A hollow stem carries a vacuum lifter's load and the air between its pads (below) and lift tube (above). Heights from its lower end:
- 11–20 and 32–41: bearings, 20 bore, spacer between; M20x1 nut below. 44–51: lip seal on 24 mm.
- 65–99: pressed-on valve body, 30 bore. Its 16 mm rod crosses at 82 and must be able to shut the air way. Below the rod, on one side, the pads need a 12 mm vent; above it, opposite, a 2 mm signal hole.
- 150–228: a hand sleeve with 28 bore slides ±8 between springs; its 4 mm cross pin, at 189 when centred, works a valve inside. At rest the sleeve's sealing edge is at 209. Pulled down, it must let in air gradually, about 30 mm2 in all.
- 228: a cup seats; M25x1.5 above, to 256.
- Pull 790 N, bending 25 N m. 120 a year.

One piece from nut to cup means no joint in the load's path that could loosen or leak. I turn it from 42CrMo4, drill it from both ends and grind the bearing journal and the sleeve's slide, which is 27.97 mm in the 28 mm sleeve. The lip seal goes on from below, and its free lip is about 23 mm. A 0.3 mm chamfer on the 24 mm step would start at 23.4 mm and could cut it, so the step begins with a smooth taper, from 22 mm at height 41 to 24 mm at 43. That ends 1 mm below the seal and leaves the upper bearing a shoulder 1 mm wide.

The bore is 14 mm, and 18 above 150 for the valve's parts. Where the rod crosses, it narrows to 12, so that the 16 mm rod covers it fully. The weakest section is an 18 mm neck from 102 to 141: 100 mm2 of steel, 8 N/mm2 in pull and 25 N m / 363 mm3 = 69 in bending.

Six 2.5 mm ports give 29 mm2. They sit 60 degrees apart and 3.2 to 6.7 mm under the sleeve's edge, each 0.7 lower than the last, so they open one after another. The pin's slot is 4.2 wide and 20 long: 8 mm each way plus the pin, so its ends are the sleeve's stops.

The part in build123d (millimetres):

```python
"""Grip."""

import math
from build123d import *

RIGHT = (1, 0, 0)
UP = (0, 0, 1)


def polar(radius, degrees):
    return radius * math.cos(math.radians(degrees)), radius * math.sin(math.radians(degrees))


CUP_Z = 305
CUP_RECESS = (38, 9)
GRIP_Z = 86
GRIP_COLLAR = 150
GRIP_L = 256
GRIP_BORE = 14
GRIP_MOUTH = 18
SLEEVE_FIT = 28
GRIP_SHOULDER, RELEASE_SEAT, GRIP_THROAT = CUP_Z + CUP_RECESS[1] - GRIP_Z, 30, (12, 70, 96)  # the release valve's rod crosses the throat
GRIP_SLIDE = (SLEEVE_FIT - 0.03, GRIP_COLLAR, GRIP_SHOULDER)
GRIP = ([(20, 0, 0.7), (20, 9), (18.5, 9), (18.5, 11), (20, 11), (20, 41), (22, 41), (24, 43), (24, 64), (RELEASE_SEAT - 1, 64), (RELEASE_SEAT + 0.05, 66), (RELEASE_SEAT + 0.05, 99), (32, 99), (32, 102),
         (18, 102), (18, 141), (32, 141), (32, GRIP_COLLAR), (GRIP_SLIDE[0], GRIP_COLLAR), (GRIP_SLIDE[0], GRIP_SHOULDER, 0.3), (22.8, GRIP_SHOULDER), (22.8, GRIP_SHOULDER + 3), (25, GRIP_SHOULDER + 3), (25, GRIP_L, 1)],
        [(GRIP_BORE, 0), (GRIP_BORE, GRIP_THROAT[1]), (GRIP_THROAT[0], GRIP_THROAT[1]), (GRIP_THROAT[0], GRIP_THROAT[2]), (GRIP_BORE, GRIP_THROAT[2]),
         (GRIP_BORE, GRIP_COLLAR), (GRIP_MOUTH, GRIP_COLLAR), (GRIP_MOUTH, GRIP_L)])  # the neck is wide enough for its air way, and the taper from 41 to 43 opens the seal's lip
SLEEVE_TRAVEL = 8
SLEEVE_Z = 227
SLEEVE_LAND = (28, 68)
SLEEVE_PIN = (4, 35)
SLEEVE_PIN_Z = sum(SLEEVE_LAND) / 2
AIR_PORT, AIR_PORT_STEPS, PIN_SLOT_W = 2.5, [3.2 + 0.7 * k for k in range(6)], SLEEVE_PIN[0] + 0.2  # the ports' depths under the edge
RELEASE_Z = 168
ROD_BORE = 16
PAD_VENT, LOCK_SIGNAL = (12, -7), (2, 10)  # diameter, and height over the rod's axis; the signal hole takes the tube's vacuum into the valve body


def at(point, up=UP, right=None):
    """A place whose z axis points along up."""
    return Location(Plane(origin=point, x_dir=right, z_dir=up))


def contour(outside, bore):
    """The corners (radius, z) of a turned piece's half section: up the outside and down the bore, chamfers cut."""
    inner = list(bore[::-1])
    if not inner or inner[0][1] < outside[-1][1]:
        inner = [(0, outside[-1][1]), *inner]
    if inner[-1][1] > outside[0][1]:
        inner.append((0, outside[0][1]))
    loop = [(Vector(p[0] / 2, p[1]), p[2] if len(p) > 2 else 0) for p in [*outside, *inner]]
    points = []
    for k, (corner, size) in enumerate(loop):
        ends = [corner + (loop[n % len(loop)][0] - corner).normalized() * size for n in (k - 1, k + 1)] if size else [corner]
        points += [(p.X, p.Y) for p in ends]
    return points


def half_section(profile):
    with BuildSketch(Plane.XZ) as section:
        Polygon(*contour(*profile), align=None)
    return section.sketch


def drilled(places, d, depth=None):
    with Locations(*places):
        Hole(d / 2, depth)


def radial(d, degrees, z):
    """A place on a round about the z axis, looking out of it."""
    return at((*polar(d / 2, degrees), z), (*polar(1, degrees), 0), UP)


AIR_PORTS = [radial(SLEEVE_FIT, 30 + 60 * k, SLEEVE_Z + SLEEVE_LAND[1] - depth - GRIP_Z) for k, depth in enumerate(AIR_PORT_STEPS)]
ROD_PORT, PAD_VENT_PORT, SIGNAL_PORT = (radial(RELEASE_SEAT + 1, degrees, RELEASE_Z + rise - GRIP_Z) for degrees, rise in ((180, 0), (180, PAD_VENT[1]), (0, LOCK_SIGNAL[1])))
PORT_DEPTH = SIGNAL_PORT.position.X  # to the grip's axis
PIN_SLOT_Z, PIN_SLOT_L = SLEEVE_Z + SLEEVE_PIN_Z - GRIP_Z, 2 * SLEEVE_TRAVEL + SLEEVE_PIN[0]

with BuildPart() as piece:
    revolve(half_section(GRIP), Axis.Z)
    drilled(AIR_PORTS, AIR_PORT, 7)
    with BuildSketch(Plane((0, 0, PIN_SLOT_Z), x_dir=UP, z_dir=RIGHT)):
        SlotOverall(PIN_SLOT_L, PIN_SLOT_W)
    extrude(amount=SLEEVE_FIT, both=True, mode=Mode.SUBTRACT)
    drilled([ROD_PORT], ROD_BORE)
    drilled([PAD_VENT_PORT], PAD_VENT[0], PORT_DEPTH)
    drilled([SIGNAL_PORT], LOCK_SIGNAL[0], PORT_DEPTH)

result = piece.part
```
